A drone's pusher motor has to be fixed to the nylon wall that closes its tail. The motor is 42 mm across and has four M3 threads on a 25 mm circle in its base, which can be reached only from the wall's side. Design the adapter between them.

From the motor's axis:
- The motor's threads lie at 45 degrees to the vertical.
- The wall is an oval 52 mm wide and 56 mm high, fuller than an ellipse: at 45 degrees it reaches 28.5 mm from the axis in its upper half and 30 mm in its lower. It takes M3 inserts outside a central recess, 33 mm across and 2.5 mm deep, and an upright slot for the leads, 15.6 mm wide.
- Three motor leads, 4 mm thick and 5 mm apart, pass forward side by side, centred 19 mm from the axis.
- The shaft's end and clip, 8 mm across, stand 1 mm proud of the motor's base.

The motor pushes toward the wall with 35 N and twists with 1.0 N m. It runs warm. It must come off again with a hex key from behind. 400 a year.

The motor's screws are hidden once it is on the wall, so the adapter goes onto the motor first, and a second set of screws, reached past the motor, holds it to the wall. Those set the size: a 5.7 mm head beside a 42 mm motor needs a circle of at least 47.7 mm, and I take 49 mm. With 4 mm holes for the inserts, that leaves 28.5 - 24.5 - 2 = 2 mm of nylon outside the upper two. The upper arms' round ends, 29 mm from the axis, stand 0.5 mm past the wall's edge.

Both sets lie on the same diagonals, which makes a cross: a 32 mm disc with four arms 9 mm wide. The leads pass between two arms, 1 mm outside the disc. A 10 mm hole clears the shaft's end.

It is a flat piece, laser-cut from 3.04 mm aluminium, which doesn't creep under the screws of a warm motor. The thrust bends each arm over the recess's edge by 8.75 N x 4 mm, about 2.5 MPa. The torque puts 1,000 / (4 x 24.5) = 10 N on each outer screw. Inner corners have a 2 mm radius.

The part in build123d (millimetres):

```python
"""Motor cross. The pusher motor's face: four M3 on a 25 circle."""

from math import hypot, sqrt
from build123d import *

LEFT, RIGHT = SIDES = (-1, 1)
M3_CLEAR = 3.4
SHAFT_HOLE = 10
MOTOR_PCD = 25
CROSS_T = 3.04
CROSS_PCD = 49


def corners(pitch):
    return [(i * pitch[0] / 2, j * pitch[1] / 2) for i in SIDES for j in SIDES]


def diagonals(circle):
    return corners((circle / sqrt(2),) * 2)


with BuildPart() as cross:
    with BuildSketch() as outline:
        Circle(MOTOR_PCD / 2 + 3.5)
        for angle in (45, -45):
            SlotCenterToCenter(CROSS_PCD, 9, rotation=angle)
        fillet(outline.vertices().filter_by(lambda v: hypot(v.X, v.Y) < CROSS_PCD / 2 - 5 and min(abs(v.X), abs(v.Y)) > 1), 2)
        Circle(SHAFT_HOLE / 2, mode=Mode.SUBTRACT)
        with Locations(*diagonals(MOTOR_PCD), *diagonals(CROSS_PCD)):
            Circle(M3_CLEAR / 2, mode=Mode.SUBTRACT)
    extrude(amount=CROSS_T)

result = cross.part
```
